- Three of these carry two shelves of a tube rack at set heights; 3,000 a year.
- Datum: top of the rack's base, a 6.35 mm plate tapped M8 x 1 right through. Nothing may stick out below it.
- Shelves slide over the post through 10.5 mm holes and rest on snap-in clips 1.4 mm thick. The clips grip a round core of about 7.5 mm.
- Shelf undersides needed: 33.4 and 51.4 mm for the lower shelf, 94.4 mm for the upper.
- A further clip goes just over the upper shelf, which is 6.35 mm thick, so that the shelf can lift the rack.
- A lid hangs 144 mm above the datum.
- A valve stem's head juts into the vessel below the shelves, from 5 to 24 mm above the datum.
- Knocks of 3 N sideways at the top when the shelves are off; solvent splashes.

Clips need grooves, and grooves in a round bar are lathe work. The post is turned from 10 mm ground PP rod, whose outside stays as bought and slides in the 10.5 mm holes.

Each groove is 1.6 mm wide for a 1.4 mm clip, with a 7.5 mm core. Lower flanks at 32, 50 and 93 mm put the shelves where they are wanted. The one at 101 mm lies 0.25 mm over the upper shelf's top. Three more, at 66, 83 and 115 mm, give other settings; the one at 14 mm can't carry a shelf in this vessel, as the valve stem's head is in the way. The post is 122 mm long, 22 mm short of the lid.

The M8 x 1 stud is 6 mm long, so it stays inside the base. A 1.6 mm relief of 6.6 mm diameter lets the shoulder seat. This neck is the weakest section: 3 N x 122 mm over 28 mm³ gives 13 MPa, which PP bears.

CAD program (CadQuery, mm):

```python
"""Post."""

import cadquery as cq

BREAK = 0.5  # chamfer on turned edges
POST_D = 10
POST_L = 122
POST_STUD = (8, 1, 6.6, 1.6, 6)  # M8 x 1, as long as the base allows
SLOTS, SLOT_D, SLOT_W = (14, 32, 50, 66, 83, 93, 101, 115), 7.5, 1.6  # lower flanks, above the base; the seventh lies close over the upper shelf


def turned(*outline):
    """The round body of an outline of (diameter, z)."""
    return (
        cq.Workplane("XZ")
        .polyline([(d / 2, z) for d, z in outline])
        .close()
        .revolve(360, (0, 0), (0, 1))
    )


def stud_outline(stud):
    """A threaded stud with its relief, from the shoulder at z = 0 up to the axis."""
    d, pitch, neck, relief, length = stud
    lead = 0.7 * pitch
    return [(neck, 0), (neck, relief), (d, relief), (d, length - lead), (d - 2 * lead, length), (0, length)]


slots = [point for z in SLOTS for point in ((POST_D, z), (SLOT_D, z), (SLOT_D, z + SLOT_W), (POST_D, z + SLOT_W))]
stud = [(d, -z) for d, z in reversed(stud_outline(POST_STUD))]

result = turned(*stud, (POST_D, 0), *slots, (POST_D, POST_L - BREAK), (POST_D - 2 * BREAK, POST_L), (0, POST_L))
```
